- Closes the opening under a tracked robot's hull, carries the power electrics and takes their heat outside.
- Datum: centreline and front edge of the opening, which is 178 wide and 490 long. Positions are (left, back).
- Hull floor: M6 threads, right through into the hull, at x = ±101, y = −21, 83, 187, 291, 395 and 499, and at x = 0 for the first and last y. A flat gasket, 2 mm when squeezed, lies between.
- Units on top, each with two M4 screws in line lengthwise (middle; spacing): controllers (±42, 385; 186), converters (±34, 57; 86), contactor (−34, 148; 68), fuse (34, 148; 68), fuse box (58, 229; 58), tilt sensor (−58, 229; 58).
- The floor's underside is 130 above ground; 100 must stay clear when the robot stands.
- It may ground on a rock with the loaded robot's full 8 kN.
- Immersion in puddles; 100 a year.

Heat and rocks both ask for a thick, plain plate. It is laser-cut from 12 mm 5052-H32 aluminium, 224 × 544 mm, and left bare, so the units bolt straight to metal that is cooled from below. With the gasket it hangs 14 mm under the floor and leaves 116 mm.

If a rock carries all 8 kN in the middle, a strip as wide as the opening sees 8,040 × 178 / 4 over 4,270 mm³, about 84 N/mm². Right over a pointed rock, the formula for a plate resting on its edges gives about 145. The H32 temper usually yields at about 190, so it bears both; soft 5052 would dent. The load presses the plate's 23 mm lap against the floor and doesn't pull on the screws.

The 16 M4 threads for the units are blind, with 3 mm left beneath them, so none can leak. The 14 M6 screws are countersunk from below, where a raised head would catch on stones. They go in with anaerobic compound, which keeps water from following their threads into the hull. The whole set of electrics can be screwed on at a bench and lifted into place.

The part in CadQuery (millimetres):

```python
"""Belly plate. Carries the power electrics and takes their heat outside.
The front edge of the hull's opening lies at y = 93, and the plate's top at z = 0."""

import math
import cadquery as cq

PITCH = {3: 0.5, 4: 0.7, 5: 0.8, 6: 1, 8: 1.25, 10: 1.5, 12: 1.75, 16: 2}
CLEAR = {3: 3.4, 4: 4.5, 5: 5.5, 6: 6.6, 8: 9, 10: 11, 12: 13.5, 16: 18}


def tan(degrees):
    return math.tan(math.radians(degrees))


BELLY_X = 89
BELLY_LAP = 23
BELLY_T = 12
BELLY_SCREWS = [(x, y) for y in range(72, 600, 104) for x in (-101, 101)] + [(0, 72), (0, 592)]
UNITS = {  # size, middle, distance between the two screws in y; the radio isn't on this plate
    "Motor controller": ((70, 170, 110), [(-42, 478), (42, 478)], 186),
    "Converter 24 V": ((58, 74, 40), [(-34, 150)], 86),
    "Converter 12 V": ((58, 74, 32), [(34, 150)], 86),
    "Contactor": ((56, 56, 72), [(-34, 241)], 68),
    "Main fuse": ((40, 56, 72), [(34, 241)], 68),
    "Fuse box": ((26, 46, 24), [(58, 322)], 58),
    "Tilt sensor": ((26, 46, 24), [(-58, 322)], 58),
    "Radio": ((56, 48, 30), [(-33, 238), (33, 238)], 60),
}


def tap(points, d, depth):
    """Blind tapped holes down from z = 0, with the tap drill's run-out and point."""
    pitch = PITCH[d]
    core, end = round((d - pitch) * 10 + 0.01) / 10, depth + 2 * pitch
    tool = (
        cq.Workplane("XZ")
        .polyline([
            (0, 0),
            (d / 2, 0),
            (d / 2, -depth),
            (core / 2, -depth),
            (core / 2, -end),
            (0, -end - core / 2 / tan(70)),
        ])
        .close()
        .revolve(360, (0, 0, 0), (0, 1, 0))
        .val()
    )
    return cq.Workplane("XY").pushPoints(points).eachpoint(lambda loc: tool.moved(loc))


def unit_screws(name):
    _, places, distance = UNITS[name]
    return [(x, y + s * distance / 2) for x, y in places for s in (-1, 1)]


y0, y1 = BELLY_SCREWS[0][1] - 12, BELLY_SCREWS[-1][1] + 12

plate = (
    cq.Workplane("XY")
    .center(0, (y0 + y1) / 2)
    .rect(2 * (BELLY_X + BELLY_LAP), y1 - y0)
    .extrude(-BELLY_T)
    .edges("|Z")
    .fillet(12)
)

# Countersunk from below; this workplane has its x along y
plate = (
    plate.copyWorkplane(cq.Workplane("YX", origin=(0, 0, -BELLY_T)))
    .pushPoints([(y, x) for x, y in BELLY_SCREWS])
    .cskHole(CLEAR[6], 13.8, 90)
)

plate = plate.cut(tap([p for name in UNITS if name != "Radio" for p in unit_screws(name)], 4, 7))

result = plate
```
